In a cell culture incubator, 3,000 a year, this duct guides air from a 100 mm fan down the chamber's back wall to a water pan, shuts in the UV-C light that treats the water, and lifts off without tools for steam at 121 °C. Taking heights from the chamber floor, the fan's axis is at 610 mm on the centre line and its blades reach 37 mm from the wall; two pins 360 mm apart at 645 mm have 6 mm necks, 1.5 mm long and starting 42 mm from the wall, and 10 mm heads; the air must leave below 55 mm, over a pan 280 mm wide and 35 mm high. Four shelves stop against the duct 43 mm from the wall, the highest with a rear rim from 570 to 582 mm, a pan cover of 13 N hangs from its front at two points 360 mm apart at 62 mm, the wall meets the floor in a 15 mm radius, and a port cap leaves 227 mm on one side of the centre line.

A box open at the rear and below, with the chamber's wall as its back, is enough, and it opens fully for cleaning. It is cut and folded from 0.8 mm 304, polished, which bears steam and wet air and weighs about 2.2 kg (0.34 m² × 0.8 mm).

The front stands 43 mm off the wall, where the shelves must stop, and clears the fan's blades by 5 mm. The width of 430 mm leaves 12 mm to the port cap. The top is closed at 675 mm, so the fan draws mainly through 81 holes of 6 mm in front of it, too small for a finger. The top shelf's rim shuts the lowest nine and covers 2 mm of the next nine, which leaves the area of about 69 holes.

Two keyholes take the pins: the heads pass 11 mm openings, then the duct drops 9 mm and its 6.4 mm slots hang on the necks.

The front ends 55 mm above the floor to let the air out over the pan. The sides run on as skirts to 2 mm above the floor, because UV would otherwise escape there; their rear corners are cut off to clear the wall's radius. Two 5 mm holes take the pins for the cover.

The part in CadQuery (millimetres):

```python
"""Duct, placed as in the cabinet: the chamber's floor is at z = 145, its back wall at y = 528, and the duct's front faces -y."""

import cadquery as cq

S = 0.8
CH_D = 523
CH_H = 700
CH_Y = 5
CH_Z = 495
CH_BACK = CH_Y + CH_D
CH_FLOOR = CH_Z - CH_H / 2
DUCT_W, DUCT_Y, DUCT_Z, DUCT_PINS, KEYHOLE = 430, 485, (200, 820), [(-180, 790), (180, 790)], 9
INTAKE_HOLE, INTAKE_PITCH, INTAKE_GRID = 6, 9, (9, 9)
COVER_H = 70
COVER_DROP = 8
COVER_PINS = [(x, CH_FLOOR + COVER_H - COVER_DROP) for x, _ in DUCT_PINS]
BAY = {"motor": (0, 755, 42, 42, 36)}


def block(width, y, z, height):
    """A box centred on x that reaches from y to the back of the chamber."""
    return cq.Workplane("XY", origin=(0, y, z)).box(width, CH_BACK - y, height, centered=(True, False, False))


z0, z1 = DUCT_Z
channel_h = z1 - z0 - 2 * S
channel = (
    block(DUCT_W, DUCT_Y, z0, channel_h).edges("|Z and <Y").fillet(2 * S)
    .cut(block(DUCT_W - 2 * S, DUCT_Y + S, z0, channel_h).edges("|Z and <Y").fillet(S))
)
top_w = DUCT_W - 4 * S
top = (
    block(top_w, DUCT_Y, z0, z1 - z0).edges("<Y and >Z").fillet(2 * S)
    .cut(block(top_w, DUCT_Y + S, z0, z1 - z0 - S).edges("<Y and >Z").fillet(S))
)
duct = channel.union(top)

for wall in (-DUCT_W / 2, DUCT_W / 2 - S):   # skirts shut the UV in at the sides
    duct = duct.union(
        cq.Workplane("YZ", origin=(wall, 0, 0))
        .polyline([(DUCT_Y + 2 * S, z0), (CH_BACK, z0), (CH_BACK, CH_FLOOR + 17), (CH_BACK - 15, CH_FLOOR + 2), (DUCT_Y + 2 * S, CH_FLOOR + 2)])
        .close()
        .extrude(S)
    )

front = cq.Workplane("XZ", origin=(0, DUCT_Y + 2 * S, 0))
keyholes = [(px, pz - KEYHOLE) for px, pz in DUCT_PINS]
duct = (
    duct
    .cut(front.pushPoints(COVER_PINS).circle(5 / 2).extrude(4 * S))
    .cut(front.center(*BAY["motor"][:2]).rarray(INTAKE_PITCH, INTAKE_PITCH, *INTAKE_GRID).circle(INTAKE_HOLE / 2).extrude(4 * S))
    .cut(front.pushPoints(keyholes).circle(5.5).extrude(4 * S))
    .cut(front.pushPoints([(px, pz + 4) for px, pz in keyholes]).slot2D(16, 6.4, 90).extrude(4 * S))
)

result = duct
```
